Where a rack's overhead outrigger is propped from a post, the prop ends in a foot that is fixed to the post on site. The prop is a 60 mm square tube that rises outward at 37° to the horizontal and is cut plumb at its lower end. The post offers an upright pad, 70 mm wide, with M10 threads on its centreline 65 and 110 mm below the point where the tube's axis meets the foot. The weight held up pushes about 0.5 kN along the tube. The yearly need is 480, for dry halls.

The push is light: 0.5 kN at 37° puts 0.3 kN of shear on two M10 screws. So the welds and the spanner set the shape. It is a flat S235 plate, 8 mm thick, cut by laser with its two 11 mm holes.

Cut plumb, the tube's end is 60 / cos 37° = 75 mm high. The plate reaches 50 mm above the axis, which leaves 12 mm over the tube for a weld. Its width of 70 leaves 5 mm on either side, and matches the pad.

Both screws lie below the tube. Above it, at the same distance from the axis, the rising tube would block a socket 22 mm wide only 22 mm out from the plate. The plate ends 20 mm below the lower hole, which makes it 180 mm long.

The model, in OpenSCAD:

```openscad
// Brace foot.

$fn = 96;

CLEAR_10 = 11;
BRACE = 60;
BRACE_FOOT_L = 180;
BRACE_FOOT_TOP = 50;
BRACE_FOOT_T = 8;
BRACE_BOLTS = [[0, -65], [0, -110]];

module holes(d, points) {
    for (p = points)
        translate(p) circle(d = d);
}

// A rectangular plate on z = 0, with holes of diameter d at points.
module plate(w, length, t, d, points, middle = [0, 0]) {
    linear_extrude(height = t)
        difference() {
            translate(middle) square([w, length], center = true);
            holes(d, points);
        }
}

t = BRACE_FOOT_T;
hole = CLEAR_10;

plate(BRACE + 10, BRACE_FOOT_L, t, hole, BRACE_BOLTS,
      middle = [0, BRACE_FOOT_TOP - BRACE_FOOT_L / 2]);
```
